At each end of a crane's box frame, an upright plate joins the floor to the deck 138 mm above it. It also closes the ends of two lengthwise webs, whose outer faces are 290 mm apart. The legs push deck against floor along this plate with an estimated 40 kN, reversing whenever the crane slews. Sensor leads of 4 mm must be able to pass on either side of the middle. At one end of the frame an M12 hole is tapped down through the deck over this plate, at the middle of its length, and the tap comes out up to 10 mm below the deck. Both ends should take the same part. The yearly need is 400.

This plate works in shear, so the openings decide it. A single window 240 mm wide and 70 high would leave two 25 mm posts. Each would take 20 kN on a 35 mm lever, about 670 MPa in 10 mm plate, far above the yield of S355.

I cut two round holes of 70 mm instead, 170 mm apart. They leave a 100 mm post in the middle, which takes nearly all the push: 40 kN × 35 mm on 16,700 mm³ is 84 MPa. Round edges also suit a load that reverses.

A notch 24 mm wide and 12 deep in the top edge gives the tap room. Both plates have it, so they can't be mixed up. The blank is 290 × 138 mm, laser-cut and welded in.

The part in CadQuery (millimetres):

```python
"""End web."""

import cadquery as cq

FLOOR_Z, DECK_Z, FRAME_T, WEB_T = 610, 760, 12, 10
FLOOR_TOP = FLOOR_Z + FRAME_T
WEB_H = DECK_Z - FLOOR_TOP
NECK_X = 135
WEB_WAY_D, WEB_WAY_PITCH = 70, 170  # two round ways in each web across the frame

length = 2 * (NECK_X + WEB_T)
notch = 24

web = (
    cq.Workplane("XY")
    .rect(length, WEB_H)
    .pushPoints([(-WEB_WAY_PITCH / 2, 0), (WEB_WAY_PITCH / 2, 0)])
    .circle(WEB_WAY_D / 2)  # for the sensors' leads; the plate between them carries the shear from deck to floor
    .extrude(WEB_T)
)

# room for the tap under a screw of the slew ring
window = (
    cq.Workplane("XY", origin=(0, WEB_H / 2, 0))
    .rect(notch, notch)
    .extrude(WEB_T)
    .edges("|Z")
    .fillet(4)
)

result = web.cut(window)
```
